- Side wall of a drone's battery bay. It hangs the packs and the cargo box from the airframe.
- Datum: the wall's outer face, at the middle of the bay's lower edge.
- Airframe: flat underside 150 mm up, with two M5 screws at ±70, 8 mm outside the face. They are driven from below with the bay in place, and each pulls with 230 N in a loaded landing.
- Cargo box: flat roof at height 0, with two M5 screws at ±128, 8 mm outside the face, coming up from below. 140 N each.
- Pack tray: 3.2 mm rivets at 0 and ±96, 72 mm up. 160 N in all.
- End walls: rivets at ±134, 15 and 37 mm up.
- The packs inside need moving air.
- Salt air, showers. 80 a year.

All the loads run straight down the wall, with screws just outside its face at top and bottom. A sheet with two outward flanges does this in one piece. It is 1.5 mm 5052, laser-cut, folded twice and powder coated. 5052 bends without cracking and stands salt.

The flanges reach 23 mm out. The wall's length follows its holes: 292 mm at the foot, for the rivets at ±134 and the box's screws, and 208 mm above 48 mm, where nothing lies beyond ±96.

The lower flange would hide the upper screws, so it has a 5.5 mm hole under each for the driver. The box's screws get holes of 6.4 mm for clinch nuts, so that they can be driven from inside the box with no spanner on a nut outside.

Sixteen rosettes of 7.5 mm holes and two upright slots let air reach the packs and save weight. The strips between them still run from flange to flange.

The model, in CadQuery:

```python
"""Bay side. Its outer face lies on y = 0, and both flanges point outward, to +y."""

import math

import cadquery as cq

CLEAR = {2: 2.4, 3: 3.4, 4: 4.5, 5: 5.5}
CLINCH = {3: (4.2, 6.3, 1.5), 4: (5.4, 7.9, 2), 5: (6.4, 8.7, 2)}  # self-clinching nuts: hole, body, height
RIVET_HOLE = 3.3
POST_X = 70
POST_Y = 128
BAY_L, BAY_W, BAY_H, BAY_T, BAY_TOP_L, BAY_BAND, BAY_FLANGE = 292, 240, 150, 1.5, 208, 48, 23
HANGER_X, DRIVER_HOLE = 128, 5.5
ROSETTE_HOLE, ROSETTE_R = 7.5, 10
ROSETTE_XS = (-81, -27, 27, 81)
ROSETTE_ZS = (25, 57, 92, 124)
BAY_SLOT_X, BAY_SLOT = 54, (110, 6)  # upright slots between the rosettes
BAND_RIVET_X = 134
BAND_RIVET_ZS = (15, 37)
TRAY_Z = 60
TRAY_RIVET_XS = (-96, 0, 96)
TRAY_RIVET_Z = 12
SIDES = (1, -1)


def flange(start, out, up, length, height, t):
    """A square bend of inside radius t with its leg. It begins at start, on the face outside the bend (the wall's inner face), and runs along out x up."""
    normal = cq.Vector(*out).cross(cq.Vector(*up))
    c = math.sqrt(0.5)
    return (
        cq.Workplane(cq.Plane(start, out, normal))
        .moveTo(0, 0)
        .threePointArc((2 * t * c, 2 * t * (1 - c)), (2 * t, 2 * t))
        .lineTo(2 * t, height)
        .lineTo(t, height)
        .lineTo(t, 2 * t)
        .threePointArc((t * c, t * (2 - c)), (0, t))
        .close()
        .extrude(length / 2, both=True)
    )


def rosettes(places):
    """The hole centres: one at each place and six around it."""
    centres = []
    for x, z in places:
        centres.append((x, z))
        for i in range(6):
            a = math.radians(60 * i)
            centres.append((x + ROSETTE_R * math.cos(a), z + ROSETTE_R * math.sin(a)))
    return centres


BAND_RIVETS = [(s * BAND_RIVET_X, z) for s in SIDES for z in BAND_RIVET_ZS]
TRAY_RIVETS = [(x, TRAY_Z + TRAY_RIVET_Z) for x in TRAY_RIVET_XS]

t, reach, screw_y = BAY_T, BAY_FLANGE + BAY_T, POST_Y - BAY_W / 2
holes = (
    cq.Workplane("XZ")
    .pushPoints(rosettes([(x, z) for x in ROSETTE_XS for z in ROSETTE_ZS]))
    .circle(ROSETTE_HOLE / 2)
    .pushPoints([(s * BAY_SLOT_X, BAY_H / 2) for s in SIDES])
    .slot2D(*BAY_SLOT, angle=90)
    .pushPoints(BAND_RIVETS + TRAY_RIVETS)
    .circle(RIVET_HOLE / 2)
    .extrude(t)
)
web = (
    cq.Workplane("XZ")
    .polyline([
        (-BAY_L / 2, 2 * t),
        (BAY_L / 2, 2 * t),
        (BAY_L / 2, BAY_BAND),
        (BAY_TOP_L / 2, BAY_BAND),
        (BAY_TOP_L / 2, BAY_H - 2 * t),
        (-BAY_TOP_L / 2, BAY_H - 2 * t),
        (-BAY_TOP_L / 2, BAY_BAND),
        (-BAY_L / 2, BAY_BAND),
    ])
    .close()
    .extrude(t)
    .edges("|Y")
    .edges(cq.selectors.BoxSelector((-BAY_L, -2 * t, BAY_BAND - 1), (BAY_L, t, BAY_BAND + 1)))
    .fillet(5)
    .cut(holes)
)

top_holes = (
    cq.Workplane("XY", origin=(0, 0, BAY_H))
    .pushPoints([(s * POST_X, screw_y) for s in SIDES])
    .circle(CLEAR[5] / 2)
    .extrude(-2 * t)
)
bottom_holes = (
    cq.Workplane("XY")
    .pushPoints([(s * HANGER_X, screw_y) for s in SIDES])
    .circle(CLINCH[5][0] / 2)
    .pushPoints([(s * POST_X, screw_y) for s in SIDES])  # lets the driver reach the screws above
    .circle(DRIVER_HOLE / 2)
    .extrude(2 * t)
)

result = (
    web
    .union(flange((0, -t, 2 * t), (0, 0, -1), (0, 1, 0), BAY_L, reach, t))
    .union(flange((0, -t, BAY_H - 2 * t), (0, 0, 1), (0, 1, 0), BAY_TOP_L, reach, t))
    .cut(top_holes)
    .cut(bottom_holes)
)
```
